- Job: the fixed block that ends the swing of a robot's lower arm if the controller fails.
- Datum: the shoulder axis, and the fixed face of the reducer's case at z = 0.
- Case face: steel ring, radius 65 to 85 mm, 20 mm thick. Its M6 screws stand on a 158 mm circle every 22.5°, one of them at the block's middle; holes may be added between them.
- Arm: a groove 18 mm wide at 76 mm mean radius, from z = 10 to 40, swings past the block.
- Pads in the groove's ends: at contact, a pad's middle is 48° from the block's middle. The pad's face lies 21 mm nearer the block, parallel to the radius through the pad's middle.
- Load, from either side: 22.5 kN from peak torque and weight; an estimated 35 kN in a runaway.
- 300 a year.

The runaway's 35 kN is too much to leave to the friction of a few M6 screws, so two hardened 10 × 30 mm dowels, pressed into the block between the screws for half their length, take it. They don't share it evenly: the load's line passes 25 mm outside the point midway between them, and they stand only 29.7 mm apart. The nearer dowel's half of the load is 13 kN outward and 12 kN along the block, and the turning adds 35 kN × 25 mm / 29.7 mm = 29.5 kN outward: √(42.5² + 12²) = 44 kN in all. On 8 × 20 mm dowels that would be 44 kN / 50.3 mm² = 875 MPa in shear, close to what a hardened dowel bears, and 44 kN / (8 × 10 mm²) = 550 MPa on the hole, where C45 yields at some 305 MPa.

At 10 × 30 mm, half in the block and half in the case, it is 44 kN / 78.5 mm² = 560 MPa in shear and 44 kN / (10 × 15 mm²) = 293 MPa on the holes. The case's designer is asked for two holes to suit: 10 D9, 16 mm deep and flat-bottomed, which leaves 4 mm of the case behind them, but 2.4 mm where the O-ring groove in its rear face, 1.6 mm deep, passes.

The dowels leave 3.5 mm of block on their inner side. To tear out there, the nearer one must shear 2 × 3.5 × 15 + 3.5 × 10 = 140 mm²: 42.5 kN / 140 mm² = 304 MPa, where C45 breaks at some 350 MPa but yields well before. So after a runaway the block is changed, and the case's holes are checked.

Three longer case screws hold the block down against tipping. The load's outward part, 35 kN × sin 48° = 26 kN, acts 24.5 mm up, and the screws stand 11.5, 5.5 and 11.5 mm inside the outer edge. They share it by those distances, so the outer two take 16 kN each at peak torque, and in a runaway would take 26 kN × 24.5 × 11.5 / (2 × 11.5² + 5.5²) = 25 kN. An M6 of class 12.9 has a proof load of 19.5 kN and breaks at 24.5 kN, so in a runaway they yield, and the block leans out until its top meets the groove's wall, 0.5 mm away and close to the groove's floor. That stretches the outer screws by 0.5 × 11.5 / 39 = 0.15 mm. Even if only the 11 mm of free thread on an M6 × 60 gives, that is 1.4%, and class 12.9 bears 8%. So the screws must be of that class, and be changed after a runaway.

C45 flat bar, milled in two set-ups, suits a curved block with flat ends. It is 17 mm wide, with 0.5 mm of air on each side in the groove, and 39 mm high, which leaves 1 mm to the groove's floor and 29 mm of engagement.

Both ends are cut parallel to the radius at 48°, 21 mm from it, so they meet the pads flat. The screw heads sit in pockets at 27 mm height, open to the outside, and stay below the top.

The model, in CadQuery:

```python
"""J2 stop. Two hardened dowels take its load, and three screws hold it down. Peak torque and weight give 22 kN. A runaway at full speed (204 J)
squeezes the pad by 15 and ends at 35 kN: 560 MPa across the nearer dowel and 85 MPa on the groove's end"""

import math
import cadquery as cq

CLEAR = 6.6         # for the M6 case screws
CASE_PCD = 158
PAD_AT = 48         # from the middle of the stop block to the middle of a pad that touches it, in degrees
CASE_SCREWS = 16
CASE_STEP = 360 / CASE_SCREWS
STOP_W = 17
STOP_H = 39
STOP_SEAT = 27
STOP_IN = 3
STOP_PAD = (42, 14, 5)
DOWEL_D = 10
DOWEL_DEPTH = 15    # the dowels are 30 long, and half in the case


def polar(radius, angle):
    return radius * math.cos(math.radians(angle)), radius * math.sin(math.radians(angle))


def stop_track(width, first, last, beyond):
    """A stop block's outline between two angles; the ends lie "beyond" those radii and parallel to them."""
    arcs = []
    for r in (CASE_PCD / 2 - STOP_IN + side * width / 2 for side in (-1, 1)):
        past = math.degrees(math.asin(beyond / r))
        arcs.append([polar(r, a) for a in (first - past, (first + last) / 2, last + past)])
    inner, outer = arcs
    return (
        cq.Workplane("XY")
        .moveTo(*outer[0])
        .threePointArc(outer[1], outer[2])
        .lineTo(*inner[2])
        .threePointArc(inner[1], inner[0])
        .close()
    )


piece = stop_track(STOP_W, -PAD_AT, PAD_AT, -STOP_PAD[0] / 2).extrude(STOP_H).edges("|Z").fillet(1)

# screw seats
seats = (
    cq.Workplane("XY", origin=(0, 0, STOP_SEAT))
    .polarArray(CASE_PCD / 2 + 3.5, -CASE_STEP, 2 * CASE_STEP, 3)
    .slot2D(7 + 11, 11)
    .extrude(STOP_H - STOP_SEAT)
)

# screws
screws = (
    cq.Workplane("XY")
    .polarArray(CASE_PCD / 2, -CASE_STEP, 2 * CASE_STEP, 3)
    .circle(CLEAR / 2)
    .extrude(STOP_SEAT)
)
piece = piece.cut(seats).cut(screws)

# dowels: reamed from below, with the drill's full diameter and point ahead of the reamer
core = (DOWEL_D - 0.2) / 2
drilled_depth = DOWEL_DEPTH + 0.55
dowel = (
    cq.Workplane("XZ")
    .polyline([
        (0, 0),
        (DOWEL_D / 2, 0),
        (DOWEL_D / 2, DOWEL_DEPTH),
        (core, DOWEL_DEPTH),
        (core, drilled_depth),
        (0, drilled_depth + 0.6 * core),
    ])
    .close()
    .revolve(360, (0, 0, 0), (0, 1, 0))
)
for side in (-1, 1):
    x, y = polar(CASE_PCD / 2 - STOP_IN, side * CASE_STEP / 2)
    piece = piece.cut(dowel.translate((x, y, 0)))

result = piece
```
